At 1,800 rpm this is the fastest intermediate shaft in a servo. It sits in the hub of an 80-tooth wheel that is 6.8 mm long overall, with its lower end at height 0; the hub runs in a bearing of only 10 mm bore. The wheel delivers 2.9 N·m at peak. From 7.3 to 13.3 mm the shaft drives a gear of 59 teeth, module 0.6, 25° pressure angle and −0.5 shift, 21.3 mm away. An upper ball bearing, 5 mm bore and 5 wide, starts at 13.8 and carries 0.48 kN. The shop will make 400 a year.

Twelve teeth follow from the centre distance. Their +0.5 shift matches the mating gear and thickens the roots of so small a pinion. The blank is turned from 16MnCr5, then hobbed and case-hardened.

There is little length for the joint with the wheel. A ground seat of 6.02 mm, 5 mm long, is pressed into the hub and should hold about 8 N·m, against 2.9. The lowest 1.8 mm is a hexagon, 4.94 mm across flats, that keys the wheel as well. The seat stays under the 6.3 mm tooth root, so the hob can run out over it, and leaves the hub nearly 2 mm of wall inside its bearing.

At the top a 4.99 mm ground journal slides into the bearing. The teeth stop 0.2 mm below the ring, which leaves the shaft end play. The whole piece is 18.6 mm long.

CAD program (CadQuery, mm):

```python
"""First pinion."""

import math
import cadquery as cq

PRESSURE_ANGLE = 25  # of all teeth


class Gear:
    def __init__(self, module, teeth, shift, tip_d, backlash=0.03):
        self.module = module
        self.teeth = teeth
        self.shift = shift
        self.tip_d = tip_d  # leaves a land of 0.35 module or more
        self.backlash = backlash  # this gear's half of its mesh's; the teeth stay as hardened, and run free in a cold case

    @property
    def pitch_d(self):
        return self.module * self.teeth

    @property
    def base_d(self):
        return self.pitch_d * math.cos(math.radians(PRESSURE_ANGLE))

    @property
    def root_d(self):
        return self.module * (self.teeth - 2.5 + 2 * self.shift)

    def half_tooth(self, r):
        """Half the angle that a tooth spans at radius r, in degrees."""
        a = math.radians(PRESSURE_ANGLE)
        b = math.acos(min(1, self.base_d / 2 / r))
        thick = self.module * (math.pi / 2 + 2 * self.shift * math.tan(a)) - self.backlash
        return math.degrees(thick / self.pitch_d + math.tan(a) - a - math.tan(b) + b)


class Bearing:
    def __init__(self, bore, wide):
        self.bore = bore
        self.wide = wide


class Joint:
    """A wheel on its pinion: pressed on a plain ground seat up to the teeth, and keyed by a hexagon beyond the seat."""

    def __init__(self, d, press, flats, hex_long):
        self.d = d
        self.press = press
        self.flats = flats
        self.hex_long = hex_long


FIRST_PINION = Gear(0.6, 12, 0.5, 8.8)
HEX_PLAY = 0.06
FIRST_JOINT = Joint(6, 0.02, 5, 1.8)
DECK_Z = 73.6
FIRST_Z = 59.8
FIRST_WHEEL_Z, FIRST_WHEEL_W = 63.1, 3.5
B625 = Bearing(5, 5)
SLIDE = 0.01
END_PLAY = 0.2
EDGE, TIP_EDGE, ROOT_R, RELIEF_W, RELIEF_DEEP = 0.3, 0.2, 0.6, 0.6, 0.2  # chamfers, hexagon's corner radii and grinding reliefs


def polar(r, degrees):
    return r * math.cos(math.radians(degrees)), r * math.sin(math.radians(degrees))


def teeth(gear):
    """An involute gear's outline, with a tooth on +x."""
    root, base, tip, step = gear.root_d / 2, gear.base_d / 2, gear.tip_d / 2, 360 / gear.teeth
    last = math.sqrt(tip ** 2 - base ** 2)
    radii = [math.hypot(base, last * (k / 4) ** 0.8) for k in range(5)]
    half_root = gear.half_tooth(root)
    outline = cq.Workplane("XY").moveTo(*polar(root, -half_root))
    for k in range(gear.teeth):
        low, high = ([polar(r, k * step + way * gear.half_tooth(r)) for r in radii] for way in (-1, 1))
        outline = (
            outline.lineTo(*low[0])
            .threePointArc(low[1], low[2])
            .threePointArc(low[3], low[4])
            .threePointArc(polar(tip, k * step), high[4])
            .threePointArc(high[3], high[2])
            .threePointArc(high[1], high[0])
            .lineTo(*polar(root, k * step + half_root))
            .threePointArc(polar(root, (k + 0.5) * step), polar(root, (k + 1) * step - half_root))
        )
    return outline.close()


def tooth_gaps(gear, z0, z1):
    """What the hob takes away between two heights."""
    long = z1 - z0
    blank = cq.Workplane("XY").circle(gear.tip_d / 2 + 1).extrude(long)
    return blank.cut(teeth(gear).extrude(long)).translate((0, 0, z0))


def flats(joint):
    """What the mill takes away round a pinion's hexagon."""
    across_corners = (joint.flats - HEX_PLAY) / math.cos(math.radians(30))
    hexagon = cq.Workplane("XY").polygon(6, across_corners).extrude(joint.hex_long).edges("|Z").fillet(ROOT_R)
    return cq.Workplane("XY").circle(joint.d).extrude(joint.hex_long).cut(hexagon)


gear = FIRST_PINION
joint = FIRST_JOINT

# Radii of the hexagon's blank, the wheel's seat, the teeth and the bearing's journal
blank_r = (joint.d - 0.15) / 2
seat_r = (joint.d + joint.press) / 2
tip_r = gear.tip_d / 2
journal_r = (B625.bore - SLIDE) / 2

# Heights at which they end
hex_z = joint.hex_long
seat_z = FIRST_WHEEL_Z + FIRST_WHEEL_W - FIRST_Z
teeth_z = DECK_Z - END_PLAY - FIRST_Z
end_z = teeth_z + B625.wide

shaft = (
    cq.Workplane("XZ")
    .polyline([
        (0, 0),
        (blank_r - EDGE, 0),
        (blank_r, EDGE),
        (blank_r, hex_z),
        (seat_r, hex_z + 2 * EDGE),
        (seat_r, seat_z - RELIEF_W),
        (seat_r - RELIEF_DEEP, seat_z - RELIEF_W),
        (seat_r - RELIEF_DEEP, seat_z),
        (tip_r - TIP_EDGE, seat_z),
        (tip_r, seat_z + TIP_EDGE),
        (tip_r, teeth_z - TIP_EDGE),
        (tip_r - TIP_EDGE, teeth_z),
        (journal_r - RELIEF_DEEP, teeth_z),
        (journal_r - RELIEF_DEEP, teeth_z + RELIEF_W),
        (journal_r, teeth_z + RELIEF_W),
        (journal_r, end_z - EDGE),
        (journal_r - EDGE, end_z),
        (0, end_z),
    ])
    .close()
    .revolve(360, (0, 0, 0), (0, 1, 0))
)

result = shaft.cut(tooth_gaps(gear, seat_z - RELIEF_W, teeth_z + RELIEF_W)).cut(flats(joint))
```
